Two of these blades make one folding propeller on a mapping drone; it turns clockwise seen from above. Datum: the blade's pivot, 24 mm from the shaft.

- The pivot is an 8 mm steel bush. Friction washers leave 5.5 mm of height for the root.
- Posts on the hub stop the blade at both ends of its swing. They touch its flanks 11 mm to each side of the centre line, 9.5 mm out from the pivot.
- In hover a pair lifts 23 N at about 3,400 rpm, on 265 W of electric power. A pair must withstand 75 N of lift, and speed never passes 6,550 rpm, which the 130 KV motor reaches unloaded on full packs (50.4 V).
- Tips stay within 300 mm of the shaft, because the body's corner is at 305.
- Blades must be alike enough to be paired by weight.
- Rain, sun, sand.
- 800 a year.

Likeness from blade to blade asks for a mould, and stiffness for glass-filled nylon, PA6-GF30. The blade reaches 268 mm from its pivot, so the tip runs at 292 mm and uses most of the room: for a given lift, a larger disc needs less power.

Pitch is 198 mm. The chord is widest, 48 mm, about a third of the way out, and narrows to 6 at the tip, where speed is highest. Thickness falls from 5.3 mm near the root to 1.2. Both edges keep a land of at least 0.8 mm, so that the mould fills them and sand doesn't chip them at once.

The root is flat, 5.5 mm thick and 22 wide, with an 8.2 mm hole. A blade of about 30 g, its centre 0.12 m from the shaft, pulls 1.7 kN at 6,550 rpm. Beside the hole, 13.8 x 5.5 mm carry that at about 22 MPa. Lift bends the root as well: 37.5 N on each blade, centred about 0.15 m from the pivot, makes 5.6 N m, or about 80 MPa in the same section. Together that is about 100 MPa, roughly all that damp PA6-GF30 bears. The pull straightens a spinning blade and takes off part of the bending, but how much is open. Lift and power are to be tested, and before any flight also strength: damp blades, spinning, at 75 N a pair and at 6,550 rpm.

The part in FreeCAD (millimetres):

```python
"""Clockwise blade."""

import math
import FreeCAD as App
import Part
from FreeCAD import Vector

BLADE_Y = 24
BLADE_T = 5.5
BLADE_ROOT_R = 11
BLADE_L = 268
PROP_PITCH = 198
BUSH_D = 8
AEROFOIL = [(0, 0), (0.06, 0.52), (0.18, 0.88), (0.35, 1), (0.55, 0.88), (0.78, 0.52), (1, 0)]  # shares of chord and thickness
BLADE_ROWS = [  # span, leading edge, chord, thickness, height, share of the full pitch angle
    (12, 10.8, 21.6, 5.3, 0, 0), (28, 12, 25, 4.8, -0.4, 0.25), (44, 16, 36, 4.2, -1.3, 0.72), (60, 19.5, 45, 3.8, -1.9, 0.95),
    (76, 21, 48, 3.6, -2.4, 1), (92, 21, 48, 3.4, -2.8, 1), (108, 20.2, 46.5, 3.2, -3.2, 1), (124, 19.2, 44, 3, -3.6, 1),
    (140, 18, 41, 2.9, -4, 1), (156, 16.7, 38, 2.7, -4.4, 1), (172, 15.3, 35, 2.5, -4.8, 1), (188, 13.9, 32, 2.3, -5.2, 1),
    (204, 12.4, 28.5, 2.1, -5.6, 1), (220, 10.8, 25, 1.9, -6, 1), (236, 9, 21, 1.7, -6.3, 1), (252, 6.5, 16, 1.5, -6, 1),
    (BLADE_L, 1, 6, 1.2, -3.6, 1)]


def blade_line(row, y):
    """The height of the blade's chord line at y."""
    span, _, _, _, height, share = row
    return height + y * math.tan(share * math.atan(PROP_PITCH / (2 * math.pi * (span + BLADE_Y))))


def camber_line(row, share):
    """y and z of the mean line, at a share of the chord behind the leading edge."""
    _, lead, chord, _, _, pitch = row
    y = lead - share * chord
    return y, blade_line(row, y) + 0.035 * chord * pitch * 4 * share * (1 - share)


def spline(points):
    curve = Part.BSplineCurve()
    curve.interpolate(points)
    return curve.toShape()


def blade_section(row):
    """A cambered section with a small upright land at each edge."""
    span, thick = row[0], row[3]
    land = max(0.8, 2.6 - (span - BLADE_ROWS[0][0]) / 20)
    skins = [[Vector(span, *camber_line(row, share)) + Vector(0, 0, s * (land + (thick - land) * full) / 2) for share, full in AEROFOIL] for s in (1, -1)]
    return Part.Wire([
        spline(skins[0]),
        Part.LineSegment(skins[0][-1], skins[1][-1]).toShape(),
        spline(skins[1][::-1]),
        Part.LineSegment(skins[1][0], skins[0][0]).toShape(),
    ])


def make_anticlockwise_blade():
    r, x, z = BLADE_ROOT_R, BLADE_ROOT_R + 3, -BLADE_T / 2
    arc = Part.Arc(Vector(0, r, z), Vector(-r, 0, z), Vector(0, -r, z)).toShape()
    sides = Part.makePolygon([Vector(0, -r, z), Vector(x, -r, z), Vector(x, r, z), Vector(0, r, z)])
    root = Part.Face(Part.Wire([arc] + sides.Edges)).extrude(Vector(0, 0, BLADE_T))
    rims = [e for e in root.Edges if abs(e.CenterOfMass.z) > BLADE_T / 4]
    root = root.makeChamfer(0.8, rims)
    aerofoil = Part.makeLoft([blade_section(row) for row in BLADE_ROWS], True, False, False, 8)
    blade = root.fuse(aerofoil).removeSplitter()
    bore = Part.makeCylinder((BUSH_D + 0.2) / 2, BLADE_T, Vector(0, 0, -BLADE_T / 2))
    return blade.cut(bore).removeSplitter()


other = make_anticlockwise_blade()
result = other.mirror(Vector(0, 0, 0), Vector(0, 1, 0))
Part.show(result)
```
